This shaft joins a motor's rotor to a propeller through the wall of an oil-filled housing. Two a year. All positions are along the shaft from the housing's mouth.

- Ball bearings 10 x 22 x 6 at 3 to 9 and 81 to 87 mm. The shaft locates their inner rings; the rear one goes on from the propeller's end.
- Wave washer, bore 17.8 mm, behind the rear bearing's outer ring at 87 to 88.2 mm.
- Rotor, bore 26 mm, bonded on from the front, at 40 to 52 mm.
- Rubber lip seal for a 10 mm shaft at 99 to 106 mm, fitted over the propeller's end.
- Propeller hub, bore 8.2 mm, from 112 to 136 mm. A slot in its front face, 3.5 mm deep, takes a 3 mm cross pin. An M6 washer and dome nut hold it.

Peak torque is 0.5 N m, top speed 800 rpm, thrust up to 31 N. Beyond the seal there is sea water.

Sea water at one end calls for stainless 316. The torque is small: 0.5 N m gives about 5 MPa of shear in the 8 mm propeller seat before the pin's hole is counted. Fits and assembly therefore set the diameters.

They step down toward the propeller. The bearing seats are 10 mm with 12.5 mm shoulders. The seal's track finishes at 9.96 mm, so the rear bearing slips over it. The propeller's seat is 7.96 mm, so the lip passes the cross hole at 114 mm without touching its edges.

316 is soft under a lip that may pick up grit, so the track is plunge-ground and hard-chromed. The bearing seats are ground too.

A 25.97 mm seat carries the rotor, with room for adhesive, and a 29 mm flange behind it sets its place. The shaft is turned from both ends and is 141 mm long.

CAD program (build123d, mm):

```python
"""Propeller shaft."""

import math
from build123d import *

HOUSING_L = 107
STATOR_SEAT = 50
ROTOR_BORE = 26
SHAFT_D = 10
BEARING_W = 6
BEARINGS_AT = (3, 81)
SHOULDER_D, PROP_BORE, CHROME = 12.5, 8, 0.02  # the seal's track is drawn bare, at 9.92, and gets so much hard chrome all round; the cross hole lies in a seat 2 thinner, clear of the lip
WAVE_H = 1.2
PIN_D = 3
HUB_AT = 112
HUB_L = 24
DRIVE_SLOT = 3.5
RUN_PLAY = 0.04
DOWN = (Align.CENTER, Align.CENTER, Align.MAX)


def polar(r, angle):
    return (r * math.cos(math.radians(angle)), r * math.sin(math.radians(angle)))


def facing(point, way):
    """A place whose z points that way."""
    return Location(Plane(point, z_dir=way))


def radial(r, z, angles):
    """Places round the z axis, facing outward."""
    return [facing((*polar(r, a), z), (*polar(1, a), 0)) for a in angles]


def hole(d, depth):
    Cylinder(d / 2, depth, align=DOWN, mode=Mode.SUBTRACT)


def contour(points):
    """A closed outline; a third number is the radius of the arc that leads to that point."""
    with BuildSketch() as outline:
        with BuildLine():
            for a, b in zip(points, [*points[1:], points[0]]):
                RadiusArc(a[:2], b[:2], b[2]) if len(b) > 2 else Line(a[:2], b[:2])
        make_face()
    return outline.sketch


def half_section(points):
    """The section (r, z) of a turned piece."""
    return Plane.XZ * contour(points)


def cross_hole(z, angle, reach):
    with Locations(radial(reach, z, [angle])):
        hole(PIN_D, 2 * reach)


SHAFT_R, SHAFT_END, PROP_PIN_Z = SHAFT_D / 2, HUB_AT + HUB_L + 8, HUB_AT + DRIVE_SLOT - PIN_D / 2
ROTOR_SEAT = STATOR_SEAT + 2
FLOAT_END = BEARINGS_AT[1] + BEARING_W + WAVE_H
TRACK_R, PROP_SEAT_R = (SHAFT_D - RUN_PLAY) / 2 - CHROME, (PROP_BORE - RUN_PLAY) / 2
SHAFT_FRONT = [(SHAFT_R - 0.4, BEARINGS_AT[0]), (SHAFT_R, BEARINGS_AT[0] + 0.4), (SHAFT_R, BEARINGS_AT[0] + BEARING_W), (SHOULDER_D / 2, BEARINGS_AT[0] + BEARING_W), (SHOULDER_D / 2, ROTOR_SEAT - 12),
               (ROTOR_BORE / 2 - 0.5, ROTOR_SEAT - 12), (ROTOR_BORE / 2 - 0.015, ROTOR_SEAT - 11.5), (ROTOR_BORE / 2 - 0.015, ROTOR_SEAT), (14.5, ROTOR_SEAT)]
SHAFT_BACK = [(14.5, ROTOR_SEAT + 2), (SHOULDER_D / 2, ROTOR_SEAT + 2), (SHOULDER_D / 2, BEARINGS_AT[1]), (SHAFT_R, BEARINGS_AT[1]), (SHAFT_R, FLOAT_END),
              (TRACK_R, FLOAT_END + 1), (TRACK_R, HOUSING_L + 1), (PROP_SEAT_R, HUB_AT - 1), (PROP_SEAT_R, HUB_AT + HUB_L - 4),
              (3, HUB_AT + HUB_L - 2), (3, SHAFT_END - 0.7), (2.3, SHAFT_END)]  # the rear bearing slips over the seal's track

with BuildPart() as shaft:
    revolve(half_section([(0, BEARINGS_AT[0]), *SHAFT_FRONT, *SHAFT_BACK, (0, SHAFT_END)]))
    cross_hole(PROP_PIN_Z, 0, SHAFT_D)

result = shaft.part
```
